Behind three motor drives that lose 660 W, the upper half of a rear opening 900 mm wide and 2,300 mm high needs a removable cover that lets 300 m³/h of air out through a bought filter. Seen from the front, and measured from the opening's left edge and foot, the filter is centred at 650 mm, 1,850 mm up, and snaps into a cutout 292 mm square. Screws with a shoulder of 7.5 × 25 mm and a 15 mm collar enter the frame at 20 and 880 mm, 1,350 and 2,100 mm up. The frame carries 9 mm foam, and so does the top edge of the lower cover, which ends 1,146.75 mm up. One person must be able to lift it, so 25 kg is the limit; 40 are made yearly.

The cover has to press evenly on foam and still be light enough to lift. It is a pan of 1.9 mm steel, 892 × 1,143 mm with flanges 19 mm deep, laser-cut, folded and powder coated. With the vent cut out it weighs about 15 kg.

The screw's shoulder holds the cover's face 25 mm from the frame. That leaves 6 mm under the rim, so the 9 mm foam is squeezed by a third however hard the screw is turned. The lower edge stops 6.5 mm from the other cover and squeezes the strip between them by about 28%.

The four screw holes are 11 mm for a 7.5 mm shoulder. This gives 1.75 mm each way for the errors of a welded frame, and the 15 mm collar still covers the hole.

The filter clips straight into its square cutout and needs no screws.

The part in CadQuery (millimetres):

```python
"""Vented cover 900, drawn upside down: x runs from the opening's left edge as seen from the front, z down from its top, and y from the cover's outer face toward the frame."""

import cadquery as cq

SHEET = 1.9  # carcass, doors, covers, mounting plates, and the partitions that carry terminals
LONG_RADIUS = 3.2  # inside the long bends of carcass, plates and rear covers; all others have one thickness
CORNER_GAP = 0.2  # between the flanges of a pan; the weld that closes it is not drawn
DOORS_HIGH = 2000
BUS_CHAMBER = 300
TALL = DOORS_HIGH + BUS_CHAMBER
WIDTH = dict(enumerate((700, 400, 600, 300, 550, 400, 500, 300, 600, 400, 300, 300, 300, 600, 400, 300), 1))  # by column
GAP = 8
PAN = 19
REAR_JOINT = 6.5  # the rear cover is in two halves, so that none weighs over 25 kg; they squeeze a strip between them
REAR_SCREW_X, REAR_SCREW_Z = 20, 200
REAR_VENT_Z = 1850
COVER_HOLE = 11
REAR_FILTER_CUTOUT = 292


def block(x0, x1, y0, y1, z0, z1):
    """Box by its limits."""
    return cq.Workplane("XY", origin=(x0, y0, z0)).box(x1 - x0, y1 - y0, z1 - z0, centered=False)


def pan(x0, x1, z0, z1, deep, radius):
    """A sheet on y = 0 with four flanges folded back."""
    bend, end = radius + SHEET, SHEET + CORNER_GAP

    # side flanges, with their bends along z
    inside = block(x0 + SHEET, x1 - SHEET, SHEET, deep, z0 + bend, z1 - bend).edges("|Z and <Y").fillet(radius)
    sides = block(x0, x1, 0, deep, z0 + bend, z1 - bend).edges("|Z and <Y").fillet(bend).cut(inside)

    # top and bottom flanges, with their bends along x
    inside = block(x0 + bend, x1 - bend, SHEET, deep, z0 + SHEET, z1 - SHEET).edges("|X and <Y").fillet(radius)
    ends = block(x0 + bend, x1 - bend, 0, deep, z0, z1).edges("|X and <Y").fillet(bend).cut(inside)

    part = sides.union(ends)
    for x in (x0, x1 - SHEET):  # the flanges close up at the corners
        part = part.union(block(x, x + SHEET, bend, deep, z0 + end, z1 - end))
    for z in (z0, z1 - SHEET):
        part = part.union(block(x0 + end, x1 - end, bend, deep, z, z + SHEET))
    return part


wide = 900
high = TALL
vented = (6, 7)

top = (high - REAR_JOINT) / 2
screws = [(x, z) for x in (REAR_SCREW_X, wide - REAR_SCREW_X) for z in (REAR_SCREW_Z, high / 2 - REAR_SCREW_Z)]
holes = cq.Workplane("XZ").pushPoints(screws).circle(COVER_HOLE / 2).extrude(-SHEET)

x = sum(WIDTH[c] for c in vented) - WIDTH[vented[-1]] / 2
vent = (
    cq.Workplane("XZ")
    .center(x, high - REAR_VENT_Z)
    .rect(REAR_FILTER_CUTOUT, REAR_FILTER_CUTOUT)
    .extrude(-SHEET)
)

result = pan(GAP / 2, wide - GAP / 2, GAP / 2, top, PAN, LONG_RADIUS).cut(holes).cut(vent)
```
